- Keeps a plastic water tank from sliding forward in a barn robot. A strap pulls the tank against this part.
- Datum: the tank's flat front face, at the robot's centre line, and the top of the floor plate.
- Floor: mild steel plate 15 thick, which may be cut through. Nothing may stand out below it. The whole frame is hot-dip galvanised after welding.
- The tank's lower edge is rounded by 8, so it can be held only above that height. Its wall is 5 mm polyethylene. Leave 0.3 between tank and stop.
- A battery stop in front has a notch 72 wide; the notch's bottom may come within 19 of the tank's face.
- Load: 700 N forward, from a full tank in a bump.
- Slurry and wash water. 400 a year.

The stop must stand up from the floor and push on a soft wall above its rounded edge. I cut it from 15 mm S235, so it can be welded to the floor and galvanised with it. With the 0.3 gap it takes 15.3 of the 19 mm available.

It is 60 wide, which leaves 6 each side in the notch, and 30 high, so 22 mm of its height bears on the flat wall. The top corners are rounded by 8 to spare the plastic.

A tab 40 wide goes down into a slot in the floor and places the stop without a jig; the shoulders beside it set the height. The tab is 11 long in a 15 mm plate. The 4 mm left over takes the weld from below, so nothing stands out.

With the load 19 mm up, the tab's root sees 700 × 19 / (40 × 15² / 6) = 9 MPa.

The model, in build123d:

```python
"""Tank stop. Stands in the floor's slot, welded from below; the tank's strap draws the tank against it.

The origin lies on the floor's top at the robot's centre line, in the stop's rear face, 0.3 in front of the tank. x runs to the robot's left, y up and z forward.
"""

import math
from build123d import *

TAB_L = 40
TAB_SHORT = 4
FLOOR_T = 15
TANK_STOP = (60, 30, 15)


def corners(points, closed=True):
    """Each corner as its point, or as the three points of its radius."""
    spots, out = [Vector(*p[:2]) for p in points], []
    for k, (point, here) in enumerate(zip(points, spots)):
        if len(point) < 3 or not closed and k in (0, len(points) - 1):
            out.append((here,))
            continue
        back, on = (spots[k - 1] - here).normalized(), (spots[(k + 1) % len(spots)] - here).normalized()
        half = math.radians(back.get_angle(on)) / 2
        reach = point[2] / math.tan(half)
        out.append((here + back * reach, here + (back + on).normalized() * (point[2] / math.sin(half) - point[2]), here + on * reach))
    return out


def run_of(points, closed=True):
    """The lines and arcs through the corners."""
    arcs, edges = corners(points, closed), []
    for arc, following in zip(arcs, arcs[1:] + arcs[:closed]):
        if len(arc) == 3:
            edges.append(Edge.make_three_point_arc(*arc))
        if (following[0] - arc[-1]).length > 1e-6:
            edges.append(Edge.make_line(arc[-1], following[0]))
    return edges


def outline(points):
    """A face inside the corners (a, b) or (a, b, radius)."""
    face = Face(Wire(run_of(points)))
    return face if face.normal_at().Z > 0 else -face


def both_sides(points):
    """A left half's corners, followed by their mirror image."""
    return points + [(-p[0], *p[1:]) for p in points[::-1]]


width, height, thickness = TANK_STOP
with BuildPart() as stop:
    extrude(outline(both_sides([(TAB_L / 2, TAB_SHORT - FLOOR_T), (TAB_L / 2, 0), (width / 2, 0), (width / 2, height, 8)])), thickness)

result = stop.part
```
